When a robot's joint brake falls in, a spinning spoke strikes a hardened ring on the brake's pin; this part sits between ring and pin and softens the blow, which should stay near 600 N while the ring gives about 0.6 mm sideways. Measured up from the shoulder of the pin's 4 mm stem, the pin has a neck of 3.4 mm diameter that ends at 3 mm under a 10 mm head, and the ring, with an 8.2 mm bore and chamfered edges, must sit from 0.25 to 2.75 mm and stay there. At the end of a 2.5 mm drop the part also lands on a steel bush, flat from radius 2.6 mm outward, before the ring can touch it; the place is dry and warm, and 6,000 are used each year.

The part has to give and recover, stretch over the pin's 4 mm stem and survive many landings. Thermoplastic polyurethane of 95 Shore A does all three, and at 6,000 a year a small injection mould is worth having.

It is a ring 3 mm high that fills the neck's length. The bore is 3.32 mm, so it grips the 3.4 mm neck, and the body is 8.28 mm across for the striker's 8.2 mm bore. Between them lie 2.5 mm of rubbery wall; a give of 0.6 mm squeezes that by a quarter. Whether it holds the blow near 600 N is to be tested.

A bead of 8.9 mm diameter at the lower edge catches the ring's chamfer and keeps it from sliding off.

Both end faces stand 0.25 mm beyond the ring, out to radius 3.2 mm. So the soft part lands on the bush, and the steel ring touches neither bush nor pin head.

The part in build123d (millimetres):

```python
"""Brake pin buffer. Polyurethane of 95 Shore A. It sits in the pin's neck, and its bead keeps the ring under the pin's head."""

import math
from build123d import *

PIN_STEM = 4
PIN_NECK = 3.4
RING_BORE = 8.2
RING_FLOAT = 0.25
BUFFER = 3


def contour(points):
    """Lines and arcs (start, end, centre) round corners (u, v), (u, v, radius) or (u, v, -chamfer)."""
    corners = []
    for before, here, after in zip(points[-1:] + points[:-1], points, points[1:] + points[:1]):
        p, size = complex(*here[:2]), here[2] if len(here) > 2 else 0
        a, b = ((q := complex(*other[:2]) - p) / abs(q) for other in (before, after))
        half = math.acos(max(-1, min(1, (a * b.conjugate()).real))) / 2
        back = size / math.tan(half) if size > 0 else -size
        corners.append((p + a * back, p + b * back, p + (a + b) / abs(a + b) * size / math.sin(half) if size > 0 else None))
    runs = [run for corner, following in zip(corners, corners[1:] + corners[:1]) for run in (corner, (corner[1], following[0], None))]
    return [tuple(None if q is None else (q.real, q.imag) for q in run) for run in runs if abs(run[0] - run[1]) > 1e-6]


def profile(points, plane=Plane.XZ):
    """The sketch inside a contour; on XZ it is the half section of a turned piece."""
    with BuildSketch(plane) as sketch:
        with BuildLine():
            for start, end, centre in contour(points):
                if centre:
                    middle = (Vector(start) + Vector(end)) / 2 - Vector(centre)
                    ThreePointArc(start, Vector(centre) + middle.normalized() * math.dist(start, centre), end)
                else:
                    Line(start, end)
        make_face()
    return sketch.sketch


def pin_buffer_section():
    bore, hub, seat, low, high = PIN_NECK / 2 - 0.04, PIN_STEM / 2 + 1.2, RING_BORE / 2 + 0.04, RING_FLOAT, BUFFER - RING_FLOAT
    return [(bore, 0, -0.3), (hub, 0), (hub + low, low), (seat + 0.3, low), (seat, low + 0.3), (seat, high, -0.2), (hub + low, high), (hub, BUFFER), (bore, BUFFER, -0.3)]


points = pin_buffer_section()

with BuildPart() as piece:
    revolve(profile(points), Axis.Z)

result = piece.part
```
